A mains transformer has an E-shaped core, stacked 50 mm deep from 0.5 mm sheet, that needs closing across its open end once the coils are on. Datum is the plane of its limb ends and the middle of the centre limb. The centre limb is 38 wide and each outer limb 19, with 19 mm windows between them, 114 in all.

The primary has 186 turns on 120 V at 60 Hz. M4 clamping bolts run through the depth of the stack, and through a 1.5 mm steel frame on each face of it, at ±47.5, 9.5 beyond the limb ends. The chassis floor lies 23 beyond them. Losses must stay low, as the case has only slotted vents. It will be varnished together with the coils. 40 a year.

This piece carries the flux from the centre limb out to both sides, half each way. It therefore needs half the centre limb's width, 19 mm, to work no harder than the rest. There the peak is 120 / (4.44 x 60 x 186 x 0.0019 m²) = 1.27 T. At 15 mm it would be 1.6 T, with more loss and magnetising current.

It is a bar 114 x 19, stacked 50 deep like the E, and it leaves 4 mm above the chassis floor. Sheets of 0.5 mm M400-50A keep eddy currents down. Forty cores a year do not pay for a stamping die, so the laminations are cut by laser, then bonded and varnished.

Two 4.5 mm holes at ±47.5, on the bar's middle line, pass the clamping bolts. Each bolt wears a polyimide sleeve of 0.15 mm wall and has a 1 mm glass-epoxy washer under its head. Bare, the bolts and the two steel frames would close a loop round about half the flux, as the rest turns the corners inside the holes. That would put 0.5 x 120 / 186 = 0.32 V across some 3 to 10 milliohms, which is 10 to 35 W of needless heat. The sleeve makes the bolt 4.3 thick, which leaves 0.2 in these holes and in the frames'. It is 52 long, to run from the washer through the first frame and the whole stack. The nut may touch the other frame, as the loop is already open at the heads.

CAD program (build123d, mm):

```python
"""I core. The origin is the middle of the closed core, 28.5 above the plane of the limb ends; the bar lies below that plane, and the stack runs along Y."""

from build123d import *

LIMB = 19
CORE_STACK = 50
CORE_HOLE = 4.5  # for an M4 bolt in an insulating sleeve of 0.15 wall
CORE_W, CORE_H, CORE_WINDOW = 6 * LIMB, 5 * LIMB, 3 * LIMB


def rounds(d, start, end, at=((0, 0),), plane=Plane.XY, mode=Mode.ADD):
    """Round bosses along the plane's normal."""
    with BuildSketch(plane.offset(start)) as sketch:
        with Locations(*at):
            Circle(d / 2)
    extrude(sketch.sketch, end - start, dir=plane.z_dir, mode=mode)


def holes(d, start, end, at=((0, 0),), plane=Plane.XY):
    rounds(d, start, end, at, plane, Mode.SUBTRACT)


def pads(w, h, start, end, r=0, at=((0, 0),), plane=Plane.XY, mode=Mode.ADD):
    """Rectangular pads along the plane's normal, with corner radius r."""
    with BuildSketch(plane.offset(start)) as sketch:
        with Locations(*at):
            if not r:
                Rectangle(w, h)
            elif 2 * r < min(w, h):
                RectangleRounded(w, h, r)
            else:
                SlotOverall(max(w, h), min(w, h), rotation=90 * (h > w))
    extrude(sketch.sketch, end - start, dir=plane.z_dir, mode=mode)


def pockets(w, h, start, end, r=0, at=((0, 0),), plane=Plane.XY):
    pads(w, h, start, end, r, at, plane, Mode.SUBTRACT)


def corners(w, h, centre=(0, 0)):
    return [(centre[0] + a * w / 2, centre[1] + b * h / 2) for a in (-1, 1) for b in (-1, 1)]


CORE_BOLTS = corners(CORE_W - LIMB, CORE_H - LIMB)
bottom = -CORE_H / 2
top = -CORE_WINDOW / 2

half = CORE_STACK / 2
with BuildPart() as part:
    pads(CORE_W, top - bottom, -half, half, at=[(0, (top + bottom) / 2)], plane=Plane.XZ)
    pockets(LIMB, CORE_WINDOW, -half, half, at=[(s * 1.5 * LIMB, 0) for s in (-1, 1)], plane=Plane.XZ)
    holes(CORE_HOLE, -half, half, CORE_BOLTS, Plane.XZ)

result = part.part
```
